A framed solar module has four hollow rails, cut at 45° and closed into a rectangle. This part sits inside each corner, holds the two rails square and stops them pulling apart.

- Datum: the frame's outer corner. In each rail a chamber runs from 1.4 to 11.4 mm inward of the outer face and is 22.1 mm deep, front to back.
- The chamber's inner wall is 1.4 mm thick and can be reached by a tool from inside the frame.
- Each rail is pushed on along its own length and must stay on for good.
- Drain holes begin 57.5 mm from the corner and must stay open.
- Under full snow one rail hands 943 N to the other, front to back. Wind reverses this at 419 N.
- The rails are anodised, yet all four must share one earth.
- Outdoors, -40 to 85 °C.
- 2,000,000 a year.

Two rails must push on, never come off, and be joined electrically. One angle section does all of this, so I extrude it in 6063-T6 and saw slices of 21.9 mm, which leaves 0.2 mm of play in the chamber's depth.

Each leg reaches 44 mm from the corner, short of the drain hole. Across the ribs it measures 10.08 mm, a press fit of 0.08 mm. The five ribs ramp up over 2.5 mm as the rail goes on, and their steep sides face the corner, so they bite when it is pulled.

One rib is left out, 24 to 30 mm from the corner. The rail's wall is punched into that notch and locks behind the next rib. The key stays bare, because anodising would insulate it.

The hollows leave even 2 mm walls, which suit extrusion. Even with 943 N acting at the full 44 mm, bending is 41,500/(4 x 21.9²/6) = 130 MPa, below yield.

The part in build123d (millimetres):

```python
"""Corner key."""

from build123d import *

DEPTH = 35
WALL = 1.4
LIP = 3
SHELF = 1.8
CHAMBER = 10
FLANGE_T = 2.4
KEY_LEG = 44
KEY_WALL = 2
KEY_GRIP = 0.08
KEY_PLAY = 0.2
KEY_RIBS, RIB_PITCH, RIB_L, RIB_H, NOTCH = 6, 5, 3.7, 0.8, 3  # the rib at NOTCH is left out for the crimp
GLASS_T = 3.2
FRONT_T = 0.45
REAR_T = 0.66
SEAL_T = 0.5
BACKSHEET_PLIES = {"primer": 0.025, "PET": 0.3, "PVDF": 0.025}  # from the encapsulant to the weather
BACKSHEET_T = round(sum(BACKSHEET_PLIES.values()), 2)
BOND = 0.02  # drawn each side of the front film, which in truth wets glass and cells without a gap
GLASS_Z = LIP + SEAL_T
FRONT_Z = GLASS_Z + GLASS_T + BOND
CELL_Z = FRONT_Z + FRONT_T + BOND
BACKSHEET_Z = CELL_Z + REAR_T
BACK_Z = BACKSHEET_Z + BACKSHEET_T
SHELF_Z = BACK_Z + SEAL_T
CHAMBER_Z = SHELF_Z + SHELF
CHAMBER_H = DEPTH - FLANGE_T - CHAMBER_Z
KEY_H = CHAMBER_H - KEY_PLAY


def key_section():
    """Two hollow legs; the saw-tooth ribs ramp into the chamber and bite against pulling out."""
    back, crest = WALL - KEY_GRIP / 2, WALL + CHAMBER + KEY_GRIP / 2
    root = crest - RIB_H
    void = root - back - 2 * KEY_WALL
    ribs = [(KEY_LEG - i * RIB_PITCH - dx, y) for i in range(KEY_RIBS) if i != NOTCH
            for dx, y in ((0, root), (2.5, crest), (RIB_L - 0.2, crest), (RIB_L, root))]
    with BuildSketch() as section:
        Polygon((back + 0.4, back + 0.4), (back + 0.8, back), (KEY_LEG - 3, back), (KEY_LEG, back + RIB_H),
                *ribs, (root, root), align=None)
        with Locations((root, back + KEY_WALL)):
            RectangleRounded(KEY_LEG - root - KEY_WALL, void, 1.5, align=Align.MIN, mode=Mode.SUBTRACT)
        mirror(about=Plane((0, 0, 0), z_dir=(1, -1, 0)))
        with Locations((back + KEY_WALL, back + KEY_WALL)):
            RectangleRounded(void, void, 1.5, align=Align.MIN, mode=Mode.SUBTRACT)
    return section.sketch


with BuildPart() as key:
    extrude(key_section(), KEY_H, dir=(0, 0, 1))

result = key.part
```
